A drone's camera hangs from a twist-lock ring by its pan motor. Please design the piece between ring and motor; it also houses the motor's driver board. Datum: the motor housing's flat top, 38 mm across, z up, mm. The housing has M2 threads at radius 13.5 at 90°, 237° and 303°, and 2 mm locating pins at the same radius at 0° and 180°. Its leads come up at (0, -12.6). A 14 mm magnet ends at z 1.8 on the axis. The board, 33.6 across, must lie with its underside at z 3.6 to read it, on the housing's screws. The ring is 51 across, its underside at z 14, with M2 threads at radius 23 at 90°, 210° and 330°. The load is 24 N in a hard pull-up. Outdoors; 20,000 a year.

The part is a cup: floor on the motor, rim under the ring, board inside. Die-cast A380 gives the thin wall, lugs and bosses in one shot and carries off the driver's heat.

The cup is 38 mm across and 14 mm high, with a 1.6 mm wall at the rim and a 2 mm floor. Three bosses rise to z 3.6 and set the board's distance from the magnet. The same screws pass through board, boss and floor into the housing, so the board needs none of its own. The floor has a 17 mm hole for the magnet and a smaller one for the leads.

Three lugs, 2 mm thick and 6 mm wide, reach out to the ring's threads. Each takes 8 N about 4 mm from the wall: 8 × 4 / 4 mm³ = 8 MPa. Only the two pin holes are reamed, because they set the motor's position. All other holes are cast with draft.

The part in FreeCAD (millimetres):

```python
"""Gimbal head. Holds the pan motor and its driver under the payload ring."""

import math
import FreeCAD as App
import Part
from FreeCAD import Vector

DRAFT = 1.0
PLATE_Z = 225
SOCKET_HEIGHT = 8
RING_HEIGHT = 6
PAN_Z = 177
JOINT_D = 38
JOINT_LENGTH = 20
CUP_FLOOR = 2
HOUSING_SCREW_R = 13.5
DRIVE_BOARD_Z = 3.6


def polar(radius, degrees):
    return radius * math.cos(math.radians(degrees)), radius * math.sin(math.radians(degrees))


def circle_of(radius, count, start=0):
    return [polar(radius, start + 360 * k / count) for k in range(count)]


def slab(width, height, radius, z):
    """A rounded rectangle about the z axis, as a wire at height z."""
    x, y = width / 2, height / 2
    u, v = x - radius, y - radius
    m = radius * math.sqrt(0.5)

    def line(x1, y1, x2, y2):
        return Part.LineSegment(Vector(x1, y1, z), Vector(x2, y2, z)).toShape()

    def arc(x1, y1, x2, y2, x3, y3):
        return Part.Arc(Vector(x1, y1, z), Vector(x2, y2, z), Vector(x3, y3, z)).toShape()

    return Part.Wire([
        line(x, -v, x, v),
        arc(x, v, u + m, v + m, u, y),
        line(u, y, -u, y),
        arc(-u, y, -u - m, v + m, -x, v),
        line(-x, v, -x, -v),
        arc(-x, -v, -u - m, -v - m, -u, -y),
        line(-u, -y, u, -y),
        arc(u, -y, u + m, -v - m, x, -v),
    ])


def disc(diameter, start, end, draft=DRAFT, at=(0, 0)):
    """A round pad along z. It has its diameter at the start, and narrows by the draft toward the end."""
    height = abs(end - start)
    base = Vector(at[0], at[1], start)
    along = Vector(0, 0, math.copysign(1, end - start))
    if not draft:
        return Part.makeCylinder(diameter / 2, height, base, along)
    narrowed = diameter / 2 - height * math.tan(math.radians(draft))
    return Part.makeCone(diameter / 2, narrowed, height, base, along)


def discs(diameter, places, start, end, draft=DRAFT):
    return [disc(diameter, start, end, draft, at) for at in places]


def lug(angle, start, end, draft):
    """An ear for a head screw, narrowing by the draft toward the end."""
    inset = abs(end - start) * math.tan(math.radians(draft))
    solid = Part.makeLoft([
        slab(11, 6, 2.9, start),
        slab(11 - 2 * inset, 6 - 2 * inset, 2.9 - inset, end),
    ], True, True)
    x, y = polar(20.3, angle)
    place = App.Placement(Vector(x, y, 0), App.Rotation(Vector(0, 0, 1), angle))
    return solid.transformed(place.toMatrix())


PHASE_WAY, PHASE_HOLE = (0, -12.6), 4.6  # the motor's leads
HOUSING_SCREWS = [polar(HOUSING_SCREW_R, angle) for angle in (90, 237, 303)]
DOWEL = (2, 5)
DOWELS = circle_of(HOUSING_SCREW_R, 2)


def dowel_holes():
    return discs(DOWEL[0], DOWELS, CUP_FLOOR, -1, 0)


CUP_WALL = 1.6


def driver_openings(start, end, draft):
    """Holes in the floor under a driver board: for the encoder, the motor's leads and the screws."""
    return [
        disc(17, start, end, draft),
        disc(PHASE_HOLE + 0.6, start, end, draft, PHASE_WAY),
        *discs(2.5, HOUSING_SCREWS, start, end, draft),
    ]


HEAD_Z = PAN_Z + JOINT_LENGTH
HEAD_DEPTH = PLATE_Z - SOCKET_HEIGHT - RING_HEIGHT - HEAD_Z
HEAD_SCREWS = circle_of(23, 3, 90)
machined = True

head = disc(JOINT_D, HEAD_DEPTH, 0)
head = head.multiFuse([lug(a, HEAD_DEPTH, HEAD_DEPTH - 2, 3) for a in range(90, 360, 120)]).removeSplitter()
head = head.cut(disc(JOINT_D - 2 * CUP_WALL, HEAD_DEPTH, CUP_FLOOR, 1.5))
head = head.multiFuse(discs(4.6, HOUSING_SCREWS, CUP_FLOOR, DRIVE_BOARD_Z, 0)).removeSplitter()
head = head.cut(driver_openings(DRIVE_BOARD_Z, 0, 2))
head = head.cut(discs(2.5, HEAD_SCREWS, HEAD_DEPTH, HEAD_DEPTH - 2, 3))
if machined:
    head = head.cut(dowel_holes())

result = head.removeSplitter()
Part.show(result)
```
